When someone leans on a sweeping robot's raised push handle, each pivot block passes 70 N·m, about a cross axis, into a foot that must carry it 113 mm outward to the side plate. The foot lies on a 3 mm steel deck whose edge turns up with a 3 mm inner radius; two M6 screws come through plate and flange, 18 mm apart and 12 mm above the deck, and an M6 stud rises from the deck 49 mm from the foot's inner end. The block, 30 mm thick, stands 20 mm above the deck at that inner end and takes two M6 screws from below, 16 mm apart, while the robot's cover screws to an M5 point 101 mm out; 800 feet are needed a year.

The foot works as a short torsion bar, so I keep it solid. It is sawn from 6061 flat bar, 32 × 20 mm, to 113 mm. The mill only bevels and counterbores it, and the other holes are drilled and tapped in a jig.

At the side plate the two M6 screws take the torque as a pair: 70 / 0.018 = 3.9 kN each, or about 195 MPa in shear on the thread's 20 mm² stress area. Their threads are 16 mm deep, in the bar's end face.

The block's screws enter from below, so their heads lie in counterbores 11 mm wide and 7 mm deep and the foot sits flat on the deck. A 3.5 mm bevel on the lower outer edge clears the deck's bend. The stud passes through a 6.6 mm hole, and the M5 thread for the cover is 8 mm deep.

The part in CadQuery (millimetres):

```python
"""Block foot. Carries the handle's torque from the block to the side plate. x points outward"""

import cadquery as cq

SIDES = (1, -1)
REAR_WELL = (232, 236, 238)
THICK = 3
CLEAR = {3: 3.4, 4: 4.5, 5: 5.5, 6: 6.6, 8: 9}

PLATE_X = 247
TRAY_Z = 201
TRAY_FLOOR = TRAY_Z + THICK
FOOT_SCREWS = [(REAR_WELL[1] + 9 * k, 216) for k in SIDES]
BLOCK_X, BLOCK_T, FOOT_W, FOOT_H, FOOT_BEVEL, STUD_X = 131, 30, 32, 20, 3.5, 180
BLOCK_FEET = [REAR_WELL[1] + 8 * k for k in SIDES]
FOOT_L, FOOT_TAP, FOOT_SINK = PLATE_X - THICK - BLOCK_X, 16, (11, 7)
FOOT_THREADS = [
    (">X", [(y - REAR_WELL[1], z - TRAY_FLOOR) for y, z in FOOT_SCREWS], 6, FOOT_TAP),
    (">Z", [(REAR_WELL[0] - BLOCK_X, 0)], 5, 8),
]
FOOT_HOLES = [(BLOCK_T / 2, y - REAR_WELL[1]) for y in BLOCK_FEET]

foot = (
    cq.Workplane("XY")
    .box(FOOT_L, FOOT_W, FOOT_H, centered=(False, True, False))
    .faces(">X").edges("<Z").chamfer(FOOT_BEVEL)
    .faces("<Z").workplane(origin=(0, 0, 0))
    .pushPoints(FOOT_HOLES)
    .cboreHole(CLEAR[6], FOOT_SINK[0], FOOT_SINK[1])
    .faces(">Z").workplane(origin=(0, 0, 0))
    .pushPoints([(STUD_X - BLOCK_X, 0)])
    .hole(CLEAR[6])
)

for face, points, d, depth in FOOT_THREADS:
    foot = foot.faces(face).workplane(origin=(0, 0, 0)).pushPoints(points).hole(d, depth)
    foot = foot.faces(face).workplane(origin=(0, 0, 0)).pushPoints(points).hole(5 * d / 6, depth + d / 4)

result = foot
```
